A drone's control receiver has two thin coaxial aerials. They must stand at 90 degrees to each other, outside the metal body and pointing outward and somewhat down, so the link holds in any attitude.

- Mounting face: the upper side of a 2 mm aluminium plate. Two 2.4 mm holes, 16 mm apart, lie 7 mm in from its straight edge.
- Tapping screws, 2.2 x 6.5 mm, come up from below.
- A second plate lies 28 mm above the first.
- Each aerial runs in a plastic tube, 3 mm outside, 2 mm inside and 60 mm long, which is to be bonded in. The coax is 1.1 mm across and arrives from inside the body.
- Tubes and holder must not touch the plate's edge.
- Loads are the wind and an occasional brush with grass.
- We need 120 a year.

Two sloping sockets on a flat block would take several set-ups to machine, and 120 a year don't justify a mould. Printed in PA12 the angles cost nothing, and nylon doesn't screen the aerials.

The base is a block of 22 x 10 x 8 mm. Two pilot holes, 1.75 mm across and 5.2 mm deep, take the 4.5 mm of screw that comes through the plate.

Two round horns, 6 mm across, leave the block's outer side in a 90 degree V, whose plane dips 30 degrees. Their axes start at the block's top, 8 mm above the plate, so that they pass over its edge with about 1 mm to spare, and end about 6 mm beyond it.

Each horn has a 3.3 mm socket, 9 mm deep, for the tube and its adhesive, with a countersunk mouth to lead the tube in. Behind the socket the hole narrows to 2 mm. That makes a stop for the tube and matches its bore, so the coax slides through without catching. The wall round the tube is 1.35 mm.

CAD program (FreeCAD, mm):

```python
"""Aerial holder. It stands on the lower plate, whose upper side is z = 0 and whose straight edge lies at y = -6; -Y points outward. It holds the receiver's two aerials out and down in a V, clear of the plates."""

import FreeCAD as App
import Part
from FreeCAD import Vector

LEAD_IN = 0.5
PRINT_PLAY = 0.3
HANGER_PILOT = 1.75
HANGER_PILOT_DEPTH = 5.2
AERIAL_BLOCK = (22, 10, 8)
AERIAL_SCREWS = (8, 1)
AERIAL_D = 3
AERIAL_BORE = 2
AERIAL_V = 90
AERIAL_DIP = 30
HORN_AT, HORN_D, HORN_FROM, HORN_SEAT, HORN_TO = 2, 6, 6, 11, 20
AERIAL_PILOTS = [Vector(side * AERIAL_SCREWS[0], AERIAL_SCREWS[1], 0) for side in (1, -1)]
HORNS = [
    App.Placement(
        Vector(side * HORN_AT, 0, AERIAL_BLOCK[2]),
        App.Rotation(Vector(1, 0, 0), 90 + AERIAL_DIP) * App.Rotation(Vector(0, 1, 0), side * AERIAL_V / 2),
    )
    for side in (1, -1)
]  # Z along each aerial

length, width, height = AERIAL_BLOCK
holder = Part.makeBox(length, width, height, Vector(-length / 2, -width / 2, 0))
upright = [e for e in holder.Edges if e.BoundBox.ZLength > height / 2]
holder = holder.makeFillet(1, upright)

horn = Part.makeCylinder(HORN_D / 2, HORN_TO - HORN_FROM, Vector(0, 0, HORN_FROM))
holder = holder.fuse([horn.transformed(place.toMatrix()) for place in HORNS]).removeSplitter()

sink_radius = AERIAL_D / 2 + LEAD_IN
socket = Part.makeCylinder((AERIAL_D + PRINT_PLAY) / 2, HORN_TO - HORN_SEAT, Vector(0, 0, HORN_SEAT))
lead_in = Part.makeCone(0, sink_radius, sink_radius, Vector(0, 0, HORN_TO - sink_radius))
bore = Part.makeCylinder(AERIAL_BORE / 2, 2 * HORN_SEAT, Vector(0, 0, -HORN_SEAT))
for tool in (socket, lead_in, bore):
    holder = holder.cut([tool.transformed(place.toMatrix()) for place in HORNS])

holder = holder.cut([Part.makeCylinder(HANGER_PILOT / 2, HANGER_PILOT_DEPTH, point) for point in AERIAL_PILOTS])

result = holder.removeSplitter()
Part.show(result)
```
